Steel jaws swing in the slot of an anodised aluminium gripper body and push sideways on its walls. Protect one wall; an identical part, turned half round, protects the opposite one. That makes 4,000 a year.

Take the middle of the slot's floor as datum.

- Slot: 12.45 mm wide, 18.5 mm deep, 45 mm long, open at the ends and top.
- Jaws: 11.985 mm wide. About 0.15 mm of total side play must remain. They sweep no lower than 1.4 mm above the floor.
- Piston rod: 7.96 mm round, rising through the floor at the datum.
- Two spindles, 4.47 mm, cross the slot at x ±15 and 8 mm up. They go in last, with ends chamfered to 3.47 mm.

The part must stay in place by itself while the jaws are fitted. Sideways load is 2.2 N m from each jaw. The slot is greased but open to dust.

The slot leaves 0.465 mm beside the jaws. Two sheets of 0.15 mm use 0.3 and leave 0.165 mm of play. Hard 301 strip suits that thickness and resists wear and rust. It is laser-cut and bent once, so no press tool is needed.

The bend makes an angle that stands on the floor. Its foot ends 0.5 mm short of the middle. Two feet therefore stay 1 mm apart and never push each other off the walls.

A half-round notch of 4.35 mm radius fits round the rod and holds the plate within 0.4 mm of its place. The spindle ends can then find the 4.9 mm holes, and the rod runs clear once they are in.

The wall side is 14.5 mm high and reaches 3.4 mm past each spindle's axis, so it backs the jaw's hub. It tapers toward the ends, and its corners are rounded to 1 mm.

The model, in CadQuery:

```python
"""Guide plate. Lines one cheek against the jaws' side thrust; its foot reaches half round the rod."""

import cadquery as cq

PIVOT_X = 15
PIVOT_Z = 39.5
FINGER_SEAT_W = 12  # the user's finger takes the jaw in a slot of this width
PLATE_T = 0.15
PLATE_BEND_R = 4 * PLATE_T
PLATE_H = 13
PLATE_END = 3.4  # beyond each spindle
PLATE_END_H = 4
PLATE_TAPER = 8
PLATE_R = 1
PLATE_HOLE_D = 4.9
PLATE_ROD_HOLE_D = 8.7  # the rod keeps each plate in reach of the spindles' chamfers, and runs clear once they are in
PLATE_GAP = 1  # between the two feet, so that each plate lies flat on its own cheek
SIDE_PLAY = 0.15
BODY_W = 45
BODY_H = 50
SLOT_W = FINGER_SEAT_W + 2 * PLATE_T + SIDE_PLAY
SLOT_FLOOR = 31.5
PLATE_HOLE_Z = PIVOT_Z - SLOT_FLOOR
PLATE_FOOT_L = 2 * (PIVOT_X + PLATE_END - PLATE_TAPER)
SIDES = (-1, 1)


def plate_side():
    """A guide plate seen along the spindles, from the slot's floor up."""
    foot, end = PLATE_FOOT_L / 2, PIVOT_X + PLATE_END
    low, top = PLATE_HOLE_Z - PLATE_H / 2, PLATE_HOLE_Z + PLATE_H / 2
    half = [(foot, 0), (foot, low), (end, PLATE_HOLE_Z - PLATE_END_H / 2), (end, PLATE_HOLE_Z + PLATE_END_H / 2), (foot, top)]
    plane = cq.Workplane("XZ", origin=(0, PLATE_GAP / 2, 0))
    holes = (
        plane.pushPoints([(s * PIVOT_X, PLATE_HOLE_Z) for s in SIDES])
        .circle(PLATE_HOLE_D / 2)
        .extrude(-SLOT_W)
    )
    return (
        plane.polyline(half + [(-x, z) for x, z in reversed(half)])
        .close()
        .extrude(-SLOT_W)
        .edges("|Y and (not <Z)")
        .fillet(PLATE_R)
        .cut(holes)
    )


plate = (
    cq.Workplane("XY")
    .box(BODY_W, SLOT_W, BODY_H, centered=(True, True, False))
    .edges("|X")
    .fillet(PLATE_BEND_R + PLATE_T)
    .faces("<X or >X")
    .shell(-PLATE_T)
    .intersect(plate_side())
    .cut(cq.Workplane("XY").circle(PLATE_ROD_HOLE_D / 2).extrude(BODY_H, both=True))
)

result = plate
```
